A reception robot's 3 mm ABS front shell needs holding in shape at its foot and joining to the base plate, whose top is 40 mm above the floor. Positions count outward and ahead from the neck's axis. Inside, the shell reaches 250 mm ahead and about 255 outward, and ends 50 behind. Tyres 40 mm wide and 175 across stand at 210 outward, 22 ahead; their axle screws reach 236.3 and must pass downward. Front castors need a free radius of 53 about 163 outward, 180 ahead. M4 screws come up through the plate at 0 and 110 outward, 238 ahead, and at 243 outward, 120 ahead and 30 behind. Two drop sensor seats, with 3.7 mm pegs 223 outward, 175 and 189 ahead, send 8 mm beams forward and down at 45° from 19 mm above this part. It may meet a wall with 114 N. Thirty yearly.

This is a flat frame that follows the shell inside and leaves the wheels alone. It is cut from 10 mm ABS sheet: the same plastic bonds well to the shell, and at over 500 mm wide a flat cut is simpler than a moulding or a print.

The rib runs round toe and flanks in one piece. At the toe it is about 22 mm wide, but only about 16 mm in front of each castor. Beside the wheels its inner edge stands at 236 mm, 6 mm off the tyres, which leaves some 18 mm of width to hold the flanks away from them. Notches of 9 mm radius reach out to 238 mm and let the axle screws pass.

Seven holes of 5 mm take inserts for the M4 screws, so a push of 114 N is about 16 N on each. Slots of 21 x 8 mm pass the slanting beams, and pairs of 4 mm holes aim the sensors' seats.

The model, in OpenSCAD:

```openscad
/* Foot rib. Bonded into toe and flanks of the front shell, and screwed to the base plate all round: it keeps the flanks off the wheels.
The neck's axis is x = y = 0, and ahead is -y. The rib's underside, on the base plate, is z = 0; the heights in BODY, PLATE_Z and FLOOR_Z count from the floor. */

$fn = 96;

GLUE = 0.15;  // the bond line on the shells
SEAM_GAP = 0.2;  // the gap between two trimmed rims
WALL = 3;
SEAM_Y = 50;
DRAFT = 0.024;
// the foot's sections: height, half the width, front, and the two exponents of the curve round the front
BODY = [[-20, 260, -255, 7.5, 12], [20, 260, -255, 7.5, 12], [70, 259, -252, 7.4, 11.5], [130, 253, -240, 7, 10.5]];
STRIP_T = 10;
RIB_SCREWS = [[0, -238], for (side = [-1, 1], at = [[110, -238], [243, -120], [243, 30]]) [side * at[0], at[1]]];
PLATE_Z = 34;
PLATE_T = 6;
FLOOR_Z = PLATE_Z + PLATE_T;
SCREW_WAY = [229, 9];
WHEEL_Y = -22;
CASTOR = [160, -180];  // front
CASTOR_WELL = 50;  // radii that stay free round its axis: in the base plate,
CASTOR_ROOM = 48;  // and above it
CASTOR_SWAY = 6;  // more room outward for a front castor, which its rising arm swings that way
DROP_WINDOW = 8;
DROP_TILT = 45;
DROP_FRONT = [223, -184];
DROP_LENS_H = 19;
DROP_PEG_D = 4;
DROP_PEG_X = [-9, 5];
RIB_ROOM = [472, 332, 10];  // round the wheels
DROP_SLOPE = tan(DROP_TILT);
eps = 0.01;


function accumulate(steps) =
    [for (k = 0, sum = 0; k <= len(steps); sum = sum + (k < len(steps) ? steps[k] : 0), k = k + 1) sum];

// From a to b, with the slopes p and q there, for t from 0 to 1
function hermite(a, b, p, q, t) =
    (1 + 2 * t) * pow(1 - t, 2) * a + t * pow(1 - t, 2) * p + t * t * (3 - 2 * t) * b + t * t * (t - 1) * q;

// A curve through the rows of BODY that never overshoots them, asked by the length along it
STEPS = [for (k = [0 : len(BODY) - 2]) let (d = BODY[k + 1] - BODY[k]) norm([d[0], max(abs(d[1]), abs(d[2]))])];
RATES = [for (k = [0 : len(STEPS) - 1]) (BODY[k + 1] - BODY[k]) / STEPS[k]];
SLOPES = [
    RATES[0],
    for (k = [1 : len(RATES) - 1])
        [for (j = [0 : len(BODY[0]) - 1])
            let (p = RATES[k - 1][j], q = RATES[k][j]) p * q > 0 ? 2 * p * q / (p + q) : 0],
    RATES[len(RATES) - 1]
];
RUN = accumulate(STEPS);

function row(s) =
    let (k = max([0, for (i = [0 : len(STEPS) - 1]) if (RUN[i] <= s) i]), h = STEPS[k])
    hermite(BODY[k], BODY[k + 1], h * SLOPES[k], h * SLOPES[k + 1], (s - RUN[k]) / h);

function along_body(z) = [for (k = [0 : floor(RUN[len(RUN) - 1] * 10)]) if (row(k / 10)[0] > z) k / 10][0];

// Points round the front of one row, from just past the seam on one flank to the other
function half_section(row, count = 16, past = 12) =
    let (
        half = row[1], depth = row[2] - SEAM_Y, p = row[3], q = row[4],
        fine = [
            [half + DRAFT * past, past],
            for (k = [0 : 300])
                let (a = k * 90 / 300, rise = pow(sin(a), 2 / q))
                [(half - DRAFT * abs(depth) * rise) * pow(cos(a), 2 / p), depth * rise]
        ],
        run = accumulate([for (k = [1 : len(fine) - 1]) norm(fine[k] - fine[k - 1])]),
        xs = [for (k = [0 : len(fine) - 1]) [run[k], fine[k][0]]],
        ys = [for (k = [0 : len(fine) - 1]) [run[k], fine[k][1]]],
        quarter = [for (k = [0 : count - 1])
            let (s = run[len(run) - 1] * k / count) [lookup(s, xs), SEAM_Y + lookup(s, ys)]]
    )
    [each quarter, [0, SEAM_Y + depth], for (k = [count - 1 : -1 : 0]) [-quarter[k][0], quarter[k][1]]];

// The slopes of a cubic spline at its points; those at the ends come from the four points there
function end_slope(a, b, c, d) = (-11 * a + 18 * b - 9 * c + 2 * d) / 6;

function later_slopes(p, i, c, d) =
    let (n = len(p) - 1)
    i == n ? [-end_slope(p[n], p[n - 1], p[n - 2], p[n - 3])] :
    let (
        e = 1 / (4 - c),
        f = (3 * (p[i + 1] - p[i - 1]) - d) * e,
        rest = later_slopes(p, i + 1, e, f)
    )
    [f - e * rest[0], each rest];

function spline_slopes(p) =
    let (first = end_slope(p[0], p[1], p[2], p[3])) [first, each later_slopes(p, 1, 0, first)];

function spline(p, fine = 8) =
    let (m = spline_slopes(p), n = len(p) - 1)
    [for (k = [0 : n - 1], j = [0 : fine - 1]) hermite(p[k], p[k + 1], m[k], m[k + 1], j / fine), p[n]];

// The section s along the body, a wall's thickness under the skin
function inside_section(s, wall) =
    let (
        points = half_section(row(s)),
        slopes = spline_slopes(points),
        low = half_section(row(s - 8)),
        high = half_section(row(s + 8)),
        dz = row(s + 8)[0] - row(s - 8)[0]
    )
    [for (k = [0 : len(points) - 1])
        let (
            rise = high[k] - low[k],
            inward = cross([slopes[k][0], slopes[k][1], 0], [rise[0], rise[1], dz])
        )
        points[k] + wall * [inward[0], inward[1]] / norm(inward)];


// The room inside the front of the foot, at the top of the ribs
module foot_outline() {
    difference() {
        polygon(spline(inside_section(along_body(FLOOR_Z + STRIP_T), WALL + GLUE)));
        translate([-300, SEAM_Y - SEAM_GAP]) square([600, 100]);
    }
}

module rounded_rectangle(x, y, r) {
    offset(r) square([x - 2 * r, y - 2 * r], center = true);
}

module slot(length, width) {
    hull()
        for (side = [-1, 1])
            translate([side * (length - width) / 2, 0]) circle(d = width);
}

// Seen from above: the slots by which the beams pass what the seats stand on, and the holes for the seats' pegs
module drop_seats(thickness) {
    for (side = [-1, 1])
        translate([side * DROP_FRONT[0], DROP_FRONT[1]]) rotate(-90) {
            translate([(DROP_LENS_H + thickness / 2) * DROP_SLOPE, 0])
                slot(round(DROP_WINDOW / cos(DROP_TILT) + thickness * DROP_SLOPE), DROP_WINDOW);
            for (x = DROP_PEG_X)
                translate([x, 0]) circle(d = DROP_PEG_D);
        }
}

// The axles' end screws pass here when a drive is taken out
module screw_ways() {
    for (side = [-1, 1])
        translate([side * SCREW_WAY[0], WHEEL_Y]) circle(SCREW_WAY[1]);
}

// A front castor swivels all round in these at any rise of its arm
module front_wells() {
    for (side = [-1, 1])
        translate([side * (CASTOR[0] + CASTOR_SWAY / 2), CASTOR[1]]) circle(CASTOR_WELL + CASTOR_SWAY / 2);
}


linear_extrude(STRIP_T)
    difference() {
        foot_outline();
        rounded_rectangle(2 * (CASTOR[0] + CASTOR_ROOM), 2 * (CASTOR_ROOM - CASTOR[1]), CASTOR_ROOM);
        rounded_rectangle(RIB_ROOM[0], RIB_ROOM[1], RIB_ROOM[2]);
        front_wells();
        screw_ways();
        drop_seats(STRIP_T);
        for (at = RIB_SCREWS)
            translate(at) circle(d = 5);
    }
```
